A 0.8 kg battery pack stands in a bay that is 85 mm square and closed from below by a hatch. The pack must not rattle while the mower bumps over a lawn, and moulding tolerances change the gap beneath it. Design the piece that fills this gap.

Take the centre of the bay as datum. The hatch offers four ribs, 1.6 mm wide and 88 mm long, that run from left to right, 10 and 30 mm ahead of the centre and behind it. The gap from their tops to the pack's flat floor is 2.2 mm. Two screw heads, 5.5 mm across and 2.4 mm high, stand down from that floor, 20 mm to the left and right of the centre. The piece must stay on the hatch when it is opened. The bay is dry. 20,000 a year.

The gap varies and the pack needs a steady upward push, so a soft sheet suits better than moulded springs. I use self-adhesive foam, cut on a steel-rule die; the adhesive keeps it on the hatch's ribs.

At 3 mm thick it is squeezed by 0.8 mm in the 2.2 mm gap, about a quarter, which leaves travel both ways for tolerance. It is 84 mm square with 6 mm corners, so it covers nearly the whole floor of the pack. It is squeezed only over the ribs, though, on about 4 x 84 x 1.6 = 538 mm². The pack's weight of 8 N alone puts 15 kPa on that, so I ask for a foam that gives at least 35 kPa at a quarter squeeze: it pushes up with over twice the pack's weight.

The screw heads are taller than the gap and would press hard spots into the foam. Two 8 mm holes clear them, with about 1.2 mm all round for placing the pad by hand.

CAD program (build123d, mm):

```python
"""Battery pad."""

import math
from build123d import *

CUT = Mode.SUBTRACT
SIDES = (1, -1)  # right, left


def both(places):
    """The places on the right, and their mirror images."""
    return [(s * p[0], *p[1:]) for p in places for s in (SIDES if p[0] else (1,))]


def outline(corners, z=0.0, grow=0.0):
    """A level wire through corners (x, y, radius), anticlockwise, set outward by grow."""
    points, edges, ends = [Vector(c[0], c[1], z) for c in corners], [], []
    for k, corner in enumerate(corners):
        a, b = (points[k] - points[k - 1]).normalized(), (points[(k + 1) % len(points)] - points[k]).normalized()
        out = Vector(a.Y + b.Y, -a.X - b.X) / (1 + a.dot(b))
        p, turn = points[k] + out * grow, math.atan2(a.cross(b).Z, a.dot(b))
        r = max(corner[2] + math.copysign(1, turn) * grow, 0.4) if len(corner) > 2 and corner[2] else 0
        reach = r * math.tan(abs(turn) / 2)
        ends.append((p - a * reach, p - out.normalized() * math.copysign(r / math.cos(turn / 2) - r, turn), p + b * reach, r))
    for (start, middle, end, r), following in zip(ends, ends[1:] + ends[:1]):
        edges += [Edge.make_three_point_arc(start, middle, end)] if r else []
        edges.append(Edge.make_line(end, following[0]))
    return Wire(edges)


def oblong(x0, x1, y0, y1, r=0):
    (x0, x1), (y0, y1) = sorted((x0, x1)), sorted((y0, y1))
    return [(x0, y0, r), (x1, y0, r), (x1, y1, r), (x0, y1, r)]


BATTERY_PAD = oblong(-42, 42, -42, 42, 6)
PAD_T = 3
CELL_PITCH = 20
BMS_SCREWS = both([(CELL_PITCH, 0)])
PAD_HOLES = [(p, 8) for p in BMS_SCREWS]
corners = BATTERY_PAD
thick = PAD_T
holes = ()
round_holes = PAD_HOLES

with BuildPart() as piece:
    with BuildSketch():
        add(Face(outline(corners)))
        for hole in holes:
            add(Face(outline(hole)), mode=CUT)
        for place, d in round_holes:
            with Locations(place):
                Circle(d / 2, mode=CUT)
    extrude(amount=thick)

result = piece.part
```
